- Covers a connector box that carries 220 V, and must come off only with a tool.
- The box is a U-shaped tray, 180 long, 90 deep and 64 high. Its front and rear walls are full of connectors; its top and both ends are open.
- Datum: the centre of the tray, on the table.
- Table: four M4 threads, 101 to the left and right and 30 to the front and rear.
- An earth wire with an M4 ring terminal arrives at the right end, about 36 above the table.
- Plugs in both long walls must stay free.
- No load but a resting hand.
- Dry room, wiped by hand; 25 a year.

The box lacks a top and two ends, so the lid is exactly those three faces: one strip, 90 wide, bent down at both ends. The connector walls stay uncovered. Each end turns outward into a foot, 15 long, for the table's screws. Four bends in all, from laser-cut 5052-H32.

The sheet is 1.52 thick, enough for a cover that carries nothing. It stands 0.5 clear of the tray at each end and 0.8 above its walls, so bending tolerances don't make it jam.

Four M4 screws hold it, so it can't be opened without a key.

A lid over mains voltage must be earthed itself, as its anodised feet can't be trusted to conduct. A 4.5 hole in the right end, 36 up, takes an M4 stud for the wire. A toothed washer under the terminal bites through the anodising.

The part in FreeCAD (millimetres):

```python
"""Box lid. Its origin is the tray's centre on the table; its x runs to the rear, its y to the left, so FRONT here looks out of the right end."""

import math

import FreeCAD as App
import Part
from FreeCAD import Vector


def grid(xs, ys, zs):
    """Every point with one of these x, y and z."""
    xs, ys, zs = (v if isinstance(v, (tuple, list)) else [v] for v in (xs, ys, zs))
    return [(x, y, z) for x in xs for y in ys for z in zs]


def pair(apart, middle=0):
    return middle - apart / 2, middle + apart / 2


DOWN = Vector(0, 0, -1)
FRONT = Vector(0, -1, 0)
REAR = Vector(1, 0, 0)
CLEAR = {3: 3.4, 4: 4.5, 5: 5.5, 6: 6.6, 8: 9}  # ISO 273 medium
RELIEF = 0.5  # between the tray and each end of the lid
BOX = (180, 90, 64)
BOX_FOOT = 16
LID_SHEET, LID_SCREWS = 1.52, grid(pair(BOX[0] + 22), pair(60), 0)
LID_EARTH = (BOX[0] / 2 + RELIEF + LID_SHEET, -10, 36)


def outline(corners):
    """A face through corners (point, radius); those with a radius are right angles."""
    rounds = []
    for i, (point, radius) in enumerate(corners):
        back = (corners[i - 1][0] - point).normalize() * radius
        on = (corners[(i + 1) % len(corners)][0] - point).normalize() * radius
        rounds.append((point + back, point + (back + on) * (1 - math.sqrt(0.5)), point + on))
    edges = []
    for i, (start, middle, end) in enumerate(rounds):
        edges.append(Part.LineSegment(rounds[i - 1][2], start).toShape())
        if corners[i][1]:
            edges.append(Part.Arc(start, middle, end).toShape())
    return Part.Face(Part.Wire(edges))


def mirrored(half):
    """The corners of a symmetric outline, from those of its right half."""
    return half + [(-u, v) for u, v in reversed(half)]


def hole(part, spots, out, d, depth):
    """Holes into the face that looks toward out."""
    return part.cut([Part.makeCylinder(d / 2, depth, Vector(*spot), out * -1) for spot in spots])


def folded(fold, xs):
    """Bent sheet along x. fold: its thickness and the corners (y, z) of its middle; the inside radius is one thickness."""
    thickness, middle = fold
    points = [Vector(xs[0], y, z) for y, z in middle]
    ways = [(b - a).normalize() for a, b in zip(points, points[1:])]
    sides = {1: [], -1: []}
    for point, before, after in zip(points, ways[:1] + ways, ways + ways[-1:]):
        turn = round(before.cross(after).x)
        across = REAR.cross(before + after if turn else after) * (thickness / 2)
        for side, corners in sides.items():
            radius = thickness * (1 if turn == side else 2) if turn else 0
            corners.append((point + across * side, radius))
    return outline(sides[1] + sides[-1][::-1]).extrude(REAR * (xs[1] - xs[0]))


LID_WALL = (BOX[0] + LID_SHEET) / 2 + RELIEF
LID_FOLD = LID_SHEET, mirrored([(LID_WALL + BOX_FOOT, LID_SHEET / 2), (LID_WALL, LID_SHEET / 2), (LID_WALL, BOX[2] + LID_SHEET)])

lid = folded(LID_FOLD, pair(BOX[1]))
lid = hole(lid, [(y, x, z) for x, y, z in LID_SCREWS], DOWN, CLEAR[4], LID_SHEET)
lid = hole(lid, [(y, -x, z) for x, y, z in [LID_EARTH]], FRONT, CLEAR[4], LID_SHEET)

result = lid
Part.show(result)
```
